Nothing may fall from a robot hand's drive onto the food below: no grease, no wear dust. Design the catcher that hangs under its screw and rail. Heights are below the screw's axis, lengths from the hand's middle.

The frame's two legs have inner faces at ±53 mm. The leg at +53 offers two holes for M3 screws, 11 mm down and 5 mm either side of the middle. On the leg at −53 two heads of the motor's screws, 4.5 mm across, stand 2.5 mm proud, 11.5 mm down and 11.5 mm either side of the middle. Two jaws straddle the space with legs 32 mm apart, and slide between 6 and 45 mm from the middle on either side. Their undersides are 7.5 mm down, with screw heads reaching 10.5 mm down, centred 7.5 mm either side of the middle. The finger holders start 19 mm down. The greased carriages above the jaws reach 50.5 mm from the middle. The hand's shells are open below up to 46 mm from the middle; beyond that they have a floor, 15.4 mm down.

The hand tilts as it works. Contact with food must be harmless. We build 1,200 hands a year.

A folded sheet would have corners that leak or need sealing. This tray is milled from one piece of food-grade acetal, with walls all round, to keep a film of grease in when the hand tilts.

It is 31 mm wide, which leaves 0.5 mm to each jaw leg, and 105.5 mm long. Walls and floor are 1.5 mm. It lies from 8.3 to 15.3 mm below the screw, clear of the finger holders by 3.7 mm. The shells' floor is only 0.1 mm below it, but neither moves against the other, so a touch does no harm. The jaws' screw heads dip into the basin and pass 3.3 mm above its floor.

The end at +53 mm is 6 mm thick and takes both M3 threads; the other end hangs free, since the tray carries almost nothing, and stops 0.5 mm short of its leg. Threads right through the end wall would open into the basin 1.3 mm above its floor, and grease could creep out along them. So they are blind holes 4.5 mm deep, with 1.5 mm of wall behind them, or 0.7 mm behind the drill's point. They take M3 x 6 screws, which reach 3 mm into the tray through the 3 mm leg.

The carriages reach past the shells' opening at both ends. The shells' floor has no lip, so grease left on it could creep out when the hand tilts: the tray must catch what the carriages shed out there too. Its basin runs from −51 to +47 mm. From there the top of the 6 mm wall is milled 0.5 mm lower, 26 mm wide and out to +51.5 mm, so that it drains into the basin; 0.7 mm is left over the threads. That is 0.5 mm past the carriages at the free end, and 1 mm at the other.

To clear the heads of the motor's screws, the tray would have to end at −50 mm and its basin at −48.5 mm, 2 mm short of the carriages. So the frame's designer is asked for 90° countersinks, 5.5 mm across, in the motor's two lower holes, with countersunk M2.5 x 6 screws that don't stand proud of the leg at −53. That leg ends 14.3 mm below the screw's axis, only 0.05 mm beyond the countersinks; it must reach 15 mm, which still clears the shell's floor by 0.4 mm. The tray doesn't fit a frame without this change.

The finger holders pass under the tray, so they and both shells must come off before it can, and the shells have to be wiped with it. The basin's corners have a 4.5 mm radius, so a sturdy cutter can clear them and a cloth can wipe them.

CAD program (build123d, mm):

```python
"""Drip tray. x runs along the screw from the hand's middle; z runs up from the tray's underside, 15.3 below the screw's axis.

TRAY_Z and the heights in TRAY_SCREWS count from a plane 31 above the screw's axis.
"""

import math
from build123d import *

TAPPED_PLATE = 3
FRAME_HALF = 56
TRAY_ENDS, TRAY, TRAY_Z = (-52.5, FRAME_HALF - TAPPED_PLATE), (31, 7, 1.5, 6), -46.3  # closed pan under screw, rail and carriages: width, height, wall, end wall
TRAY_SCREWS = [(-5, -42), (5, -42)]
LEDGE = (26, 0.5)  # milled into the end wall's top, under the carriage, so that it drains into the basin: width, depth
UP = Rot(0, 0, 0)
FRONT = Rot(0, 90, 0)
UNDER = (Align.CENTER, Align.CENTER, Align.MAX)


def rise(z):
    return Pos(0, 0, z)


def oblong(u0, u1, v0, v1, r):
    return [(u1 - r, v1 - r, r), (u0 + r, v1 - r, r), (u0 + r, v0 + r, r), (u1 - r, v0 + r, r)]


def enclosed(outline):
    """The face that tangents round the outline's circles enclose."""
    if len(outline) == 1:
        return Face(Wire.make_circle(outline[0][2], Plane(outline[0][:2])))
    runs = []
    for (u0, v0, r0), (u1, v1, r1) in zip(outline, outline[1:] + outline[:1]):
        way = math.atan2(v1 - v0, u1 - u0) - math.asin((r1 - r0) / math.hypot(u1 - u0, v1 - v0))
        along, out = Vector(math.cos(way), math.sin(way)), Vector(math.sin(way), -math.cos(way))
        runs.append((Vector(u0, v0) + out * r0, Vector(u1, v1) + out * r1, along))
    edges = []
    for (start, end, along), (following, _, _) in zip(runs, runs[1:] + runs[:1]):
        edges.append(Edge.make_line(start, end))
        if (following - end).length > 1e-6:
            edges.append(Edge.make_tangent_arc(end, along, following))
    return Face(Wire(edges))


def prism(outline, at, height, draft=0, edge=0):
    """The outline drawn from a place along its z, with draft, and with its far edge rounded."""
    with BuildPart() as body:
        extrude(enclosed(outline), amount=height, dir=(0, 0, 1), taper=draft)
        if edge:
            fillet(body.faces().sort_by(Axis.Z)[-1].edges(), edge)
    return at * body.part


def cut(*bodies):
    add(list(bodies), mode=Mode.SUBTRACT)


def bore(places, d, depth, lead_in=0):
    with Locations(*places):
        Cylinder(d / 2, depth, align=UNDER, mode=Mode.SUBTRACT)
        if lead_in:
            Cone(d / 2, d / 2 + lead_in, lead_in, align=UNDER, mode=Mode.SUBTRACT)


TRAY_OUTLINE = oblong(*TRAY_ENDS, -TRAY[0] / 2, TRAY[0] / 2, 0)
TRAY_BASIN = oblong(TRAY_ENDS[0] + TRAY[2], TRAY_ENDS[1] - TRAY[3], TRAY[2] - TRAY[0] / 2, TRAY[0] / 2 - TRAY[2], 4.5)
TRAY_LEDGE = oblong(0, TRAY_ENDS[1] - TRAY[2], -LEDGE[0] / 2, LEDGE[0] / 2, 4.5)
TRAY_THREADS = [Pos(TRAY_ENDS[1], y, z - TRAY_Z) * FRONT for y, z in TRAY_SCREWS]

_, height, wall, end_wall = TRAY
with BuildPart() as tray:
    add(prism(TRAY_OUTLINE, UP, height))
    cut(prism(TRAY_BASIN, rise(wall), height), prism(TRAY_LEDGE, rise(height - LEDGE[1]), height))
    bore(TRAY_THREADS, 3, end_wall - wall)  # blind, so that no grease creeps out; for M3 x 6 screws

result = tray.part
```
